The ram carries a press's thrust to the tool and keeps the tool from twisting more than 0.25°. Positions are from its rear face, with the ram back.

- Guide: a fixed ball spline nut, size 50 with six grooves, from 114 to 239 mm. The ram travels 100 mm, and 2 mm more at either end, with the whole nut always in use. The grooves lie 17.5° either side of 60°, 180° and 300° from the top.
- Rear: a housing with a 49 mm bore, 8 mm deep. Its web has ten 4.5 mm holes on a 42 mm circle, at 30° steps without top and bottom, and a radial slot at the top for a 5 mm dowel.
- Inside: a 32 mm ball screw reaches in 96 mm.
- Front: the tool's face lies 39 mm beyond the nut. Tools have a 20 mm spigot, 8 mm long, and four M6 screws on 35 mm.

Loads are 30 kN, with peaks of 36 kN and 64 N m, 4,800 times a day in grit and oil mist. 300 a year.

A quarter degree at 25 mm radius is only 0.11 mm, which a sliding key would soon wear away. I therefore buy hardened, ground spline shaft, matched to its nut, and work only the ends. I order it case-hardened, with no more than the rear 12 mm and the front 37 mm annealed, because the nut runs on all the rest. Beyond the annealed end, the rear bore goes on through the soft core.

The length is 239 + 39 = 278 mm. The rear spigot is 49 mm across and 9 mm long, 1 mm longer than its seat is deep, so the end face lands on the web and takes the thrust. With the ram 102 mm forward, the nut is still 3 mm clear of the spigot.

The rear bore is 34 mm, 1 mm clear round the screw, and 106 mm deep. The screw reaches 98 mm at the rear stop, which leaves 8 mm. Between the grooves, the spigot's 7.5 mm wall takes ten M4 threads, 10 mm deep, and a dowel.

The front bore is 20 mm and 10 mm deep, so a tool's 8 mm spigot can't bottom before its face seats.

CAD program (FreeCAD, mm):

```python
"""Ram. Cut from the hardened, form-ground shaft that comes matched to the spline nut, and bored at the rear for the screw."""

import FreeCAD as App
import Part
from FreeCAD import Vector
from math import cos, radians, sin

OVERTRAVEL = 2
EDGE = 0.5
SLIP = 0.02
TIGHT = 0.012
PITCH = {2: 0.4, 2.5: 0.45, 3: 0.5, 4: 0.7, 5: 0.8, 6: 1, 8: 1.25}
DOWEL_HOLE_L = 9
BALL_D, GROOVE_DEPTH, GROOVE_SPREAD = 6, 1.8, 17.5
GROOVE_R = 0.52 * BALL_D
GROOVE_CRESTS = (180, 300, 60)
GROOVE_ANGLES = [crest + side * GROOVE_SPREAD for crest in GROOVE_CRESTS for side in (-1, 1)]
CELL_X, CELL_FOOT_T, CELL_WEB_L, CELL_HEAD_T = -7, 16, 16, 8
CELL_L = CELL_FOOT_T + CELL_WEB_L + CELL_HEAD_T
THRUST_W = 15
THRUST_ROWS = 4
HOLDER_FLOOR_T = 3
HOLDER_X = CELL_X + CELL_L
THRUST_X = HOLDER_X + HOLDER_FLOOR_T
CLAMP_X = THRUST_X + THRUST_ROWS * THRUST_W
CLAMP_T = 10
REAR_STOP_T = 15
NUT_X = CLAMP_X + CLAMP_T + REAR_STOP_T + OVERTRAVEL
NUT_L = 90
NUT_FLANGE_T = 14
NUT_SEAT_L = NUT_L - NUT_FLANGE_T + 5
HOUSING_X = NUT_X + NUT_FLANGE_T
HOUSING_WEB_T = 8
HOUSING_PILOT_L = 8
HOUSING_L = NUT_SEAT_L + HOUSING_WEB_T + HOUSING_PILOT_L
RAM_D, RAM_END_X = 50, 504
RAM_BORE, RAM_BORE_L, RAM_FLOOR_R, RAM_TAP = 34, 106, 1.5, 10
RAM_SPIGOT_D, RAM_SPIGOT_L = 49, HOUSING_PILOT_L + 1  # turned true to the bore
RAM_PIN_D = 5
RAM_PIN_AT = (0, (RAM_BORE + RAM_SPIGOT_D) / 4)
RAM_X = HOUSING_X + HOUSING_L - HOUSING_PILOT_L
RAM_L = RAM_END_X - RAM_X
TOOL_BORE = 20
TOOL_BORE_L = 10
RAM_CIRCLE = 35
TOOL_TAP = 14
ORIGIN, UP = Vector(0, 0, 0), Vector(0, 0, 1)


def polar(r, angle):
    """A point across the axis, at an angle from the top."""
    return (r * sin(radians(angle)), r * cos(radians(angle)))


def bolt_circle(d, count, start=0):
    return [polar(d / 2, start + 360 * k / count) for k in range(count)]


def in_ram_wall(angles, turned=0):
    return [polar((RAM_BORE + RAM_D) / 4, a + turned) for a in angles]


RAM_SCREW_ANGLES = [a for a in range(0, 360, 30) if a % 180]
ADAPTER_SCREWS = bolt_circle(RAM_CIRCLE, 4)


def front(z, points=((0, 0),)):
    """Mouths of holes in a face that looks along +Z, each with its direction into the part."""
    return [(Vector(x, y, z), Vector(0, 0, -1)) for x, y in points]


def behind(z, points=((0, 0),)):
    """Mouths of holes in a face that looks along -Z, each with its direction into the part."""
    return [(Vector(x, y, z), Vector(0, 0, 1)) for x, y in points]


def bore(shape, mouths, d, depth, lead_in=0.0):
    """Flat-bottomed or through holes."""
    shape = shape.cut([Part.makeCylinder(d / 2, depth, p, into) for p, into in mouths])
    if lead_in:
        shape = shape.cut([Part.makeCone(d / 2 + lead_in, d / 2, lead_in, p, into) for p, into in mouths])
    return shape


def drill(shape, mouths, d, depth, edge=0.0):
    """Blind holes that end in the drill's point."""
    shape = bore(shape, mouths, d, depth, edge)
    return shape.cut([Part.makeCone(d / 2, 0, 0.3 * d, p + into * depth, into) for p, into in mouths])


def core_drill(m):
    return round(m - PITCH[m] + 0.01, 1)


def tap(shape, mouths, m, depth):
    """Blind threads, drilled three pitches deeper."""
    shape = drill(shape, mouths, core_drill(m), depth + 3 * PITCH[m])
    return bore(shape, mouths, m, depth)


def ream(shape, mouths, d, depth):
    """Blind dowel holes, drilled a little deeper than they are reamed."""
    shape = drill(shape, mouths, round(d) - 0.2, depth + 1)
    return bore(shape, mouths, d, depth)


def ball_rows(r):
    """Rods that touch the bottoms of the ram's grooves."""
    rod = Part.makeCylinder(r, RAM_L, Vector(RAM_D / 2 - GROOVE_DEPTH + r, 0, 0))
    return [rod.rotated(ORIGIN, UP, 90 - a) for a in GROOVE_ANGLES]


shaft = Part.makeCylinder((RAM_D - SLIP) / 2, RAM_L - RAM_SPIGOT_L, Vector(0, 0, RAM_SPIGOT_L))
shaft = shaft.makeChamfer(EDGE, [e for e in shaft.Edges if isinstance(e.Curve, Part.Circle)])
spigot = Part.makeCylinder((RAM_SPIGOT_D - SLIP) / 2, RAM_SPIGOT_L)
spigot = spigot.makeChamfer(EDGE, [e for e in spigot.Edges if e.CenterOfMass.z < EDGE])
ram = shaft.fuse(spigot).removeSplitter()
ram = ram.rotated(ORIGIN, UP, 90 - GROOVE_ANGLES[-1])  # puts the seam in a groove

ram = bore(ram, behind(0), RAM_BORE, RAM_BORE_L, EDGE)
floor_edges = [e for e in ram.Edges if isinstance(e.Curve, Part.Circle) and abs(e.CenterOfMass.z - RAM_BORE_L) < 1]
ram = ram.makeFillet(RAM_FLOOR_R, floor_edges)
ram = ram.cut(ball_rows(GROOVE_R))
ram = tap(ram, behind(0, in_ram_wall(RAM_SCREW_ANGLES)), 4, RAM_TAP)
ram = ream(ram, behind(0, [RAM_PIN_AT]), RAM_PIN_D - TIGHT, DOWEL_HOLE_L)
ram = bore(ram, front(RAM_L), TOOL_BORE, TOOL_BORE_L, EDGE)
ram = tap(ram, front(RAM_L, ADAPTER_SCREWS), 6, TOOL_TAP)

result = ram
Part.show(result)
```
